Grease comes down through a saddle and has to reach two guide blocks that run one behind the other on a rail. Your part sits between them, under the saddle, and also sets their spacing. Datum: the saddle's underside, at the midpoint between the blocks.

The blocks' rubber wipers face each other 18.6 mm apart. Each has a 2 mm oil hole on the rail's centre line, 2.5 mm below the datum. The blocks are 27 mm wide. The rail's top passes 5 mm below the datum and must not be touched. Grease arrives at the midpoint through a 2.5 mm hole, sealed by an O-ring held in the saddle. The saddle has two M3 threads, at 5 mm across and 4.5 mm along from the midpoint, diagonally opposite: seen from below with the rail running up the page, at upper right and lower left.

Pressure comes from a hand grease gun. Each slide has two rows of blocks, which makes 3,000 a year.

With 5 mm between saddle and rail, I make the part 4.5 mm thick, which leaves 0.5 mm of running clearance. The screws have to be countersunk for the same reason.

The length is 18.8 mm in a gap of 18.6 mm. Each end presses 0.1 mm into a wiper, and the rubber seals the joint without further rings. The ends also place the blocks.

One 2 mm bore runs from end to end, 2.5 mm below the top, in line with both oil holes. A 2.5 mm hole from the top feeds it in the middle. The flat top closes the saddle's O-ring.

It is milled from 6061-T6 flat bar, turned over and faced to thickness, and the long bore is drilled in a jig. The width is 20 mm, inside that of the blocks.

CAD program (CadQuery, mm):

```python
"""Grease manifold. Its upper face lies on y = 0. Its bore lines up with the oil holes of the two blocks that butt on its ends."""

import math
import cadquery as cq

CLEARANCE = {3: 3.4, 4: 4.5, 5: 5.5, 6: 6.6}  # ISO 273 medium
LEAD_IN = 0.5  # chamfer on the lower edges, which enter between the wipers first
DRILL_POINT = 118
BLOCK_TOP = 13
BLOCK_BODY, BLOCK_CAP, BLOCK_WIPER = 32.4, 5, 1.5
BLOCK_Z = 32
OIL_HOLE, OIL_HEIGHT = 2, 10.5  # in each end of a block
WAY = 2.5
MANIFOLD_WIDTH, MANIFOLD = 20, 4.5  # between the two blocks of a row: it places and feeds them
MANIFOLD_SQUEEZE = 0.1  # into each block's rubber wiper
MANIFOLD_SCREW_X = 5
MANIFOLD_SCREW_Z = 4.5
MANIFOLD_SINK = 6.8  # for ISO 10642 M3
MANIFOLD_LENGTH = 2 * (BLOCK_Z - BLOCK_CAP - BLOCK_WIPER + MANIFOLD_SQUEEZE) - BLOCK_BODY
OIL_DROP = BLOCK_TOP - OIL_HEIGHT
SIDES = (-1, 1)
MANIFOLD_HOLES = [(s * MANIFOLD_SCREW_X, s * MANIFOLD_SCREW_Z) for s in SIDES]


def grease_way(d, depth):
    """A blind drilling down from the origin, with its drill point."""
    tip = depth + d / 2 / math.tan(math.radians(DRILL_POINT / 2))
    return (
        cq.Workplane("XY")
        .polyline([(0, 0), (d / 2, 0), (d / 2, -depth), (0, -tip)])
        .close()
        .revolve(360, (0, 0, 0), (0, 1, 0))
    )


manifold = (
    cq.Workplane("XZ")
    .rect(MANIFOLD_WIDTH, MANIFOLD_LENGTH)
    .extrude(MANIFOLD)
    .edges("|Y")
    .fillet(1)
    .faces("<Y")
    .edges()
    .chamfer(LEAD_IN)
    .copyWorkplane(cq.Workplane("XZ", origin=(0, -MANIFOLD, 0)))
    .pushPoints(MANIFOLD_HOLES)
    .cskHole(CLEARANCE[3], MANIFOLD_SINK, 90)
    .copyWorkplane(cq.Workplane("XY", origin=(0, -OIL_DROP, MANIFOLD_LENGTH / 2)))
    .hole(OIL_HOLE)
    .cut(grease_way(WAY, OIL_DROP))
)

result = manifold
```
